- Exhaust stack on the right of a toy robot's back, for looks. It is the highest point of the toy, so it must not hurt a child who falls on it, nor break in drops from 0.9 m.
- Datum: centre of a square socket in the back; x outward, y forward, z up; y = 0 on the stack's centre line.
- Socket: 6.7 mm square at its end, y = 14.5, closed there by a 2 mm wall with a 2.9 mm hole for a 2.6 mm screw from inside. Its upright sides lean 13° outward as they rise.
- Around it the back has a hollow, 17.6 mm wide with a round foot, leaning 21° outward as it rises. Its bottom is at y = 8.65.
- The head's rear edge leaves a round gap of 17.7 mm at x = 8, z = 21.
- The top may reach z = 110.
- Seen from behind and above; indoor use.
- 100,000 a year.

Falling children and drops both call for a stack that gives way, so I mould it in soft PVC. It bends where a hard plastic would snap or stab.

A collar, 17 mm across, lies in the hollow and passes the gap at the head. Above it an 11.8 mm stem bends outward and carries a cup that widens from 19.5 to 28 mm. The top ends about 80 mm above the socket.

The cup's wall is about 2.3 mm and its rim is rounded by 0.8 mm, so the mouth has no hard edge. A narrow bore runs on down the stem. Collar and stem are cored from the side that faces the robot, against thick sections and sink marks where people look. In the collar the core's floor is rounded to follow the collar and reaches 6 mm behind the centre line, which leaves 2.5 mm. A flat floor 3 mm behind that line would leave 5.5 mm at the back, more than twice the cup's wall, and sink marks would be likely there. The plug runs on down to the round floor, and its screw hole ends 3 mm short of the collar's back, so that its root isn't solid.

A square plug, 6.5 mm at its end, keeps the stack from turning, and one screw from inside pulls it home.

The bent centre line lies in the mould's parting plane, so two halves release it and one slide forms the mouth.

The model, in build123d:

```python
"""Right stack. The origin is the middle of the cup's foot, and z runs up the cup's axis, which leans 13° outward; the socket's centre lies at (-11.8, 0, -54.7)."""

import functools
import math
from build123d import *

DRAFT = 0.7  # ribs, bosses and bores
SCREWS = {2.6: (2.0, 2.9, 5.4, 5.6), 2.2: (1.7, 2.4, 4.6, 4.7)}
STACK_Y = -44.5
STACK_FOOT, COLLAR_TOP, STACK_BEND, CUP_FOOT, CUP_MOUTH = (25, 127.5), (34.2, 151.5), (44.6, 160), (49, 178), (55, 203.5)
COLLAR_D, STEM_D, CUP_FOOT_D, CUP_MOUTH_D, MOUTH_SLANT, RIM_ROUND = 17, 11.8, 19.5, 28, 9, 0.8
PLUG, PLUG_END = 6.5, -30


def tan(degrees):
    return math.tan(math.radians(degrees))


def placed(frame, *point):
    """A point of a frame, in the coordinates that the frame stands in."""
    return (frame * Location(Vector(*point))).position


def pointing(frame, *way):
    return placed(frame, *way) - frame.position


UP, DOWN, AHEAD, BEHIND, RIGHT, LEFT = map(Vector, [(0, 0, 1), (0, 0, -1), (0, 1, 0), (0, -1, 0), (1, 0, 0), (-1, 0, 0)])
STACK = Plane((CUP_FOOT[0], STACK_Y, CUP_FOOT[1]), (CUP_MOUTH[1] - CUP_FOOT[1], 0, CUP_FOOT[0] - CUP_MOUTH[0]), (CUP_MOUTH[0] - CUP_FOOT[0], 0, CUP_MOUTH[1] - CUP_FOOT[1])).location


def oblong(xs, ys, radius=0):
    return [(xs[0], ys[0], radius), (xs[1], ys[0], radius), (xs[1], ys[1], radius), (xs[0], ys[1], radius)]


def outline(corners, inset=0):
    """A closed line through corners (x, y, radius), moved inward by inset."""
    points = [Vector(corner[0], corner[1]) for corner in corners]
    sense = math.copysign(1, sum(a.cross(b).Z for a, b in zip(points, points[1:] + points[:1])))
    ends, arcs = [], []
    for k, corner in enumerate(corners):
        a, b = (points[k] - points[k - 1]).normalized(), (points[(k + 1) % len(points)] - points[k]).normalized()
        turn = math.atan2(a.cross(b).Z, a.dot(b))
        point = points[k] + UP.cross(a + b) * (sense * inset / (1 + a.dot(b)))
        radius = max(corner[2] - inset * sense * math.copysign(1, turn), 0.3) if any(corner[2:]) else 0
        reach = radius * math.tan(abs(turn) / 2)
        ends.append((point - a * reach, point + b * reach))
        arcs.append([Edge.make_three_point_arc(ends[-1][0], point + (b - a).normalized() * radius * (1 / math.cos(turn / 2) - 1), ends[-1][1])] if radius else [])
    return Wire([edge for k, arc in enumerate(arcs) for edge in (Edge.make_line(ends[k - 1][1], ends[k][0]), *arc)])


def drawn(corners, plane, start, end, inset=0, draft=DRAFT):
    """An outline extruded from one level over a plane to another, narrowing by its draft."""
    if not draft:
        return Solid.extrude(plane.offset(start) * Face(outline(corners, inset)), plane.z_dir * (end - start))
    return Solid.make_loft([plane.offset(start) * outline(corners, inset), plane.offset(end) * outline(corners, inset + abs(end - start) * tan(draft))], ruled=True)


def turned(profile, start=(0, 0, 0), way=UP):
    """A profile (radius, height, corner radius) revolved about an axis."""
    return Plane(Vector(start), z_dir=way).location * Solid.revolve(Plane.XZ * Face(outline(profile)), 360, Axis.Z)


def pilot(mouth, way, depth, size=2.6):
    """The hole for a thread-forming screw, with its lead-in."""
    r = SCREWS[size][0] / 2 + 0.04
    return turned([(0, -0.1), (r + 0.4, -0.1), (r, 0.3), (r - depth * tan(0.55), depth), (0, depth)], mouth, way)


def stack_line():
    """The stack's centre line in its own frame, whose z is the cup's axis."""
    return [placed(STACK.inverse(), x, STACK_Y, z) for x, z in (STACK_FOOT, COLLAR_TOP, STACK_BEND, CUP_FOOT, CUP_MOUTH)]


def cup_radius(z):
    return (CUP_FOOT_D + (CUP_MOUTH_D - CUP_FOOT_D) * z / math.dist(CUP_FOOT, CUP_MOUTH)) / 2


@functools.cache
def stack_form():
    """The right stack, solid, with its cup left long."""
    foot, collar, bend, cup, mouth = stack_line()
    way, long, r, top = (collar - foot).normalized(), (collar - foot).length, COLLAR_D / 2, mouth.Z + 4
    with BuildPart() as form:
        with BuildSketch(Plane(foot, x_dir=way.cross(BEHIND), z_dir=BEHIND)):
            with BuildLine():
                CenterArc((0, 0), r, -90, 90)
                FilletPolyline((r, 0), (r, long - 0.5), (0, long + 1.5), radius=1.6)
                Line((0, long + 1.5), (0, -r))
            make_face()
        revolve(axis=Axis(foot, way))
        with BuildLine() as stem:
            FilletPolyline(collar - way * 9, collar - way * 1.5, bend, cup + UP * 2, radius=7)
        with BuildSketch(Plane(stem.line @ 0, z_dir=way, x_dir=way.cross(BEHIND))):
            Circle(STEM_D / 2)
        sweep(path=stem.line)
        add(turned([(0, -1.6), (cup_radius(0), 0, 1.2), (cup_radius(top), top), (0, top + 1)]))
    return form.part


def plug(play, start, end):
    """The right stack's square plug, or with play its socket."""
    frame = Plane(placed(STACK, stack_line()[0]), pointing(STACK, 1, 0, 0), AHEAD)
    size = PLUG / 2 + play + (end - start) * tan(DRAFT)
    return drawn(oblong((-size, size), (-size, size), 1), frame, start - STACK_Y, end - STACK_Y)


def mouth_plane(below=0):
    return Plane((0, 0, math.dist(CUP_FOOT, CUP_MOUTH) - below), x_dir=RIGHT, z_dir=(0, -tan(MOUTH_SLANT), 1))


def stack_core(grow=0):
    """The hollow of the cup, which runs on down the stem."""
    _, _, bend, _, mouth = stack_line()
    top = mouth.Z + 6
    return turned([(0, bend.Z + 3), (2 + grow, bend.Z + 3, 1), (2.6 + grow, 1.2), (cup_radius(2) - 2.3 + grow, 2.2, 1), (cup_radius(top) - 2.3 + grow, top), (0, top)])


@functools.cache
def make_stack(mouth=True):
    foot, collar, bend, _, _ = stack_line()
    way = (collar - foot).normalized()
    with BuildPart() as stack:
        add(stack_form())
        # Coring from the hidden side; in the collar its floor is round and leaves 2.5 mm
        along = Plane(foot, way, AHEAD)
        add([drawn([(-6.2, -6.2, 6), (22.3, -6.2, 1), (22.3, 6.2, 1), (-6.2, 6.2, 6)], along, COLLAR_D / 2 + 1, 0, 0, 1), turned([(0, -6), (6, -6, 5.9), (6, 21.9, 1), (0, 22.1)], foot, way), drawn(oblong((0, (bend - collar).length + 0.5), (-1.7, 1.7), 1.5), Plane(collar - way * 1.5, bend - collar + way * 1.5, AHEAD), STEM_D / 2 + 3.5, -2.5)], mode=Mode.SUBTRACT)
        add(STACK.inverse() * plug(0, STACK_Y - 6.5, PLUG_END))
        add(pilot((foot.X, PLUG_END - STACK_Y, foot.Z), BEHIND, 20), mode=Mode.SUBTRACT)
        with BuildPart(mode=Mode.SUBTRACT):  # panel line on the cup
            add(drawn([(-5.6, 23), (-4.6, 10.5), (-9.6, 6.6), (-9.3, 6), (-3.9, 10.2), (-4.9, 23)], Plane.XZ, 1, 20, 0, 0))
            add(turned([(0, 0), (cup_radius(0) - 0.3, 0), (cup_radius(30) - 0.3, 30), (0, 30)]), mode=Mode.SUBTRACT)
        if mouth:
            add(stack_core(), mode=Mode.SUBTRACT)
            split(bisect_by=mouth_plane(), keep=Keep.BOTTOM)
            fillet(stack.faces().filter_by(GeomType.PLANE).sort_by(Axis.Z)[-1].edges(), RIM_ROUND)
    return stack.part


result = make_stack()
```
